- First wheel of a turn counter on a coil winder. It turns the units drum, one to one, through a small pinion. 5,000 a year.
- Axle: 4 mm steel with a flat 1.5 mm from its axis, up to 80 r/min. The flat's inner end is the datum and stops the wheel; a clip sits 4.4 mm outward.
- Pinion: 8 teeth, module 1.5, at 21.2 mm centres. All eight teeth reach 1.45 mm outward of the datum; only every other one runs on, to 3.25.
- The drum has 20 teeth. Its face is 0.05 mm inward of the datum, with a moulding scar 6.5 mm from the axis.
- For zeroing, the pinion lifts out sideways and drops back in step with the zeroed drums. The axle may then stand at any angle, and the drums must not be pulled backwards.
- Load: friction of the drums. No lubricant.
- Two-half moulds.

One turn of the axle must give one turn of the 20-tooth drum, so this wheel also has 20 teeth of module 1.5. It is moulded in acetal, which runs dry.

The hard part is the pinion dropping back while the axle stands anywhere. The teeth end in points and are 0.9 mm thinner than full ones, so the pinion finds a gap. The D-shaped bore is cut for two positions of the flat, which gives 3° of play each way. The wheel can then give way forward instead of dragging the drums back from zero.

The toothed rim is 2.5 mm wide and set towards the drum. There it meets all eight pinion teeth over 1.3 mm.

The hub is 8 mm across and 4.3 mm long, which leaves 0.1 mm of end play before the clip. It stands 0.15 mm proud of the rim, so only the hub can rub on the drum. A ring 0.7 mm deep around it clears the drum's scar. The wheel's own gate is on a small pad on the free side.

CAD program (build123d, mm):

```python
"""Drive wheel. Keyed on the axle's flat, it turns the units drum through the first pinion. Its thin, pointed teeth let that pinion drop in wherever the axle stands,
and its play lets it give way forward, so that the zeroed drums are not pulled back into a carry.
z = 0 is the hub's outer end; the datum, the flat's inner end, is at z = 4.3, on the drum's side."""

from math import acos, cos, degrees, radians, sin, tan
from build123d import *

def polar(r, angle, at=(0, 0)):
    return at[0] + r * cos(radians(angle)), at[1] + r * sin(radians(angle))


MODULE = 1
PRESSURE_ANGLE = 20
TAKEOFF_Z = 48
COUNTER_Z = 60  # teeth of the gear that turns the axle
TO_AXLE = 0
DRUM_Z = 20
CARRY_MODULE = 1.5
CARRY_AT = 95
AXLE_D = 4
AXLE_FLAT = 1.5
DRUM_NOSE = 0.15
DRIVER_TIP = (15.7, 16.1)
TOOTH_AT = CARRY_AT - 180 / DRUM_Z
DRIVER_L, DRIVER_W, DRIVER_HUB, DRIVER_LASH = 4.3, 2.5, 8, 0.9
SCAR_R, SCAR_ROOM = 8.5, 0.7  # a recess in the drive wheel clears the units drum's gate scar
GATE_PAD_D, GATE_PAD_R = 2, 6.5  # the drive wheel is gated on a pad on its free side
DRIVER_PLAY = 3
UP = (Align.CENTER, Align.CENTER, Align.MIN)


def outline(*corners):
    """A polygon; a corner (x, y, r) is rounded."""
    with BuildSketch() as sketch:
        Polygon(*[c[:2] for c in corners], align=None)
        for x, y, r in (c for c in corners if len(c) == 3):
            fillet(sketch.vertices().sort_by_distance((x, y, 0))[0], r)
    return sketch.sketch


def turned(*corners):
    """An outline of (radius, z) revolved about z."""
    with BuildPart() as part:
        with BuildSketch(Plane.XZ):
            add(outline(*corners))
        revolve(axis=Axis.Z)
    return part.part


def prism(shape, plane, start, end):
    """A sketch extruded between two distances from a plane."""
    with BuildPart() as part:
        with BuildSketch(plane.offset(start)):
            add(shape)
        extrude(amount=end - start)
    return part.part


def d_hole(d, height):
    with BuildSketch() as sketch:
        Circle(d / 2)
        split(bisect_by=Plane.YZ.offset(height), keep=Keep.BOTTOM)
    return sketch.sketch


def teeth(z, lash, module=MODULE, tip=None, point=None, only=None):
    """An involute gear's outline with tooth 0 on +x. Teeth that drop into mesh end in a point."""
    pitch = module * z / 2
    base, root, tip = pitch * cos(radians(PRESSURE_ANGLE)), pitch - 1.25 * module, tip or pitch + module
    roll = lambda r: degrees(tan(acos(base / r)) - acos(base / r))
    flank = lambda r, side: polar(r, side * (90 / z - degrees(lash / 2 / pitch) + roll(pitch) - roll(max(r, base))))
    start = max(base, root - 0.1)
    with BuildSketch() as tooth:
        with BuildLine():
            for side in (-1, 1):
                ThreePointArc(*[flank(r, side) for r in (start, (start + tip) / 2, tip)])
            (Polyline if point else ThreePointArc)(flank(tip, -1), (point or tip, 0), flank(tip, 1))
            Polyline(flank(start, 1), flank(root - 0.5, 1), flank(root - 0.5, -1), flank(start, -1))
        make_face()
    with BuildSketch() as gear:
        Circle(root)
        with Locations(*[Rot(0, 0, 360 * k / z) for k in only or range(z)]):
            add(tooth.sketch)
    return gear.sketch


def recess(r0, r1, face, floor):
    """A drafted ring pocket in a moulding."""
    lean = 0.03 * abs(floor - face)
    return turned((r0, face), (r1, face), (r1 - lean, floor, 0.6), (r0 + lean, floor, 0.6))


def axle_bore(length, turns=(0,)):
    """A moulded D bore that fits the counter's axle at z = 0."""
    wider = 0.02 + 0.01 * length
    with BuildPart() as bore:
        with BuildSketch(Plane.XY.offset(length)), Locations(*[Rot(0, 0, turn) for turn in turns]):
            add(d_hole(AXLE_D + 2 * wider, AXLE_FLAT + wider))
        extrude(amount=-length, taper=0.55)
    return bore.part


def meshed(turn, z, mate_z, toward):
    """The turn at which a mate's teeth enter those of a gear."""
    return (toward + 180 + (180 + (toward - turn) * z) / mate_z) % (360 / mate_z)


AXLE_TURN = meshed(0, TAKEOFF_Z, COUNTER_Z, TO_AXLE) + 90

face = DRIVER_L - DRUM_NOSE
with BuildPart() as wheel:
    add(prism(teeth(DRUM_Z, DRIVER_LASH, CARRY_MODULE, *DRIVER_TIP), Plane.XY, face - DRIVER_W, face), rotation=(0, 0, TOOTH_AT - AXLE_TURN))
    add(recess(DRIVER_HUB / 2, SCAR_R, face, face - SCAR_ROOM), mode=Mode.SUBTRACT)
    Cylinder(DRIVER_HUB / 2, DRIVER_L, align=UP)
    with Locations((0, GATE_PAD_R)):
        Cylinder(GATE_PAD_D / 2, face - DRIVER_W, align=UP)
    add(axle_bore(DRIVER_L, (-DRIVER_PLAY, DRIVER_PLAY)), mode=Mode.SUBTRACT)

result = wheel.part
```
